A worm gear with a hollow output drives a rail trolley through two belt pulleys, one on either side. This shaft joins the three.

Positions from the gear's middle, along the axis:
- Gear output: steel, bore 12, from −25 to +25, keyway 4 wide and 1.8 deep.
- Pulleys: steel, bore 12, the same keyway right through, from 25 to 49 on each side; belts centred at 42. Each has its own M5 set screw, 30 from the gear's middle and opposite the key.
- Keys: 4 × 4 to DIN 6885, one 50 long in the gear, one 16 long in each pulley.
- Bracket cheeks stand at ±60.
- Torque: 5 N m rated and 12 peak, all of which one pulley may have to take; its belt then pulls 640 N across the shaft.
- Speed: 200 rpm, both ways.
- The gear must still slide off after years of damp and ammonia.
- 60 a year.

What decides the material is getting the gear off again. Plain steel would rust into the 12 mm bore, and plating would eat up the fit. I turn the shaft from 304 to 11.98 mm, which slides in with 0.02 mm of play, and leave it bare. The gear's own bore is steel and can still rust, and so can the pulleys', one of which must come off first. So all three go on the shaft with anti-seize paste, free of copper, which ammonia attacks.

It is 98 mm long and ends flush with the pulleys. Three closed keyways, each 2.5 mm deep, lie along one side, so they are milled in one setting: 50 mm long in the middle and 16 mm at 38 mm to either side.

On a plain round shaft the gear can jam on its way off: each pulley's set screw raises a burr, and 0.02 mm of play doesn't let it past. So the screws bear on two flats opposite the keyways, 0.5 mm deep and 6 mm long, centred 30 mm to either side of the middle. Even at the edge of a screw's 3.5 mm tip, the flat lies 0.2 mm below the round, which leaves room for the burr. The flats are milled after the keyways, with the shaft turned half round.

The belt bends the shaft most at the gear's face, where the middle keyway ends: 640 N × 17 mm over the slotted section's 132 mm³ is 82 MPa. Peak torque adds 40 MPa of shear there. Together that makes about 110 MPa, and 304 yields at 205. The flats lie further out and bend no more: 640 N × 15 mm at most, over at least 120 mm³ where a flat and a pulley's keyway overlap, is 80 MPa. The ends have 0.5 mm chamfers.

CAD program (FreeCAD, mm):

```python
"""Drive shaft."""

import FreeCAD as App
import Part
from FreeCAD import Vector

SMALL_KEY = (4, 2.5, 1.8)
LEAD_IN = 0.5
SLIP_FIT = 0.02
PINION_D = 12
GEAR_HUB_L = 50
WHEEL_W = 35
WHEEL_X = 14
PULLEY_W = WHEEL_X + WHEEL_W - GEAR_HUB_L / 2
PULLEY_KEY_L, PULLEY_KEY_X = 16, 38
DRIVE_KEYS = [(0, GEAR_HUB_L), (-PULLEY_KEY_X, PULLEY_KEY_L), (PULLEY_KEY_X, PULLEY_KEY_L)]
FLAT_DEEP, FLAT_L, FLAT_X = 0.5, 6, 30  # under the pulleys' set screws, whose burrs must let the gear past


def keyway(key, d, z, length):
    """A closed keyway on the +x side of a shaft along z."""
    x = d / 2 - key[1]
    r = key[0] / 2
    low, high = z - length / 2 + r, z + length / 2 - r
    a, b = Vector(x, -r, low), Vector(x, -r, high)
    c, e = Vector(x, r, high), Vector(x, r, low)
    slot = Part.Wire([
        Part.LineSegment(a, b).toShape(),
        Part.Arc(b, Vector(x, 0, high + r), c).toShape(),
        Part.LineSegment(c, e).toShape(),
        Part.Arc(e, Vector(x, 0, low - r), a).toShape(),
    ])
    return Part.Face(slot).extrude(Vector(d - x, 0, 0))


radius = (PINION_D - SLIP_FIT) / 2
shaft_l = GEAR_HUB_L + 2 * PULLEY_W
shaft = Part.makeCylinder(radius, shaft_l, Vector(0, 0, -shaft_l / 2))
shaft = shaft.makeChamfer(LEAD_IN, [e for e in shaft.Edges if isinstance(e.Curve, Part.Circle)])
for z, length in DRIVE_KEYS:
    shaft = shaft.cut(keyway(SMALL_KEY, PINION_D, z, length))
for side in (-1, 1):  # opposite the keyways
    corner = Vector(-radius - FLAT_DEEP, -PINION_D / 2, side * FLAT_X - FLAT_L / 2)
    shaft = shaft.cut(Part.makeBox(2 * FLAT_DEEP, PINION_D, FLAT_L, corner))

result = shaft
Part.show(result)
```
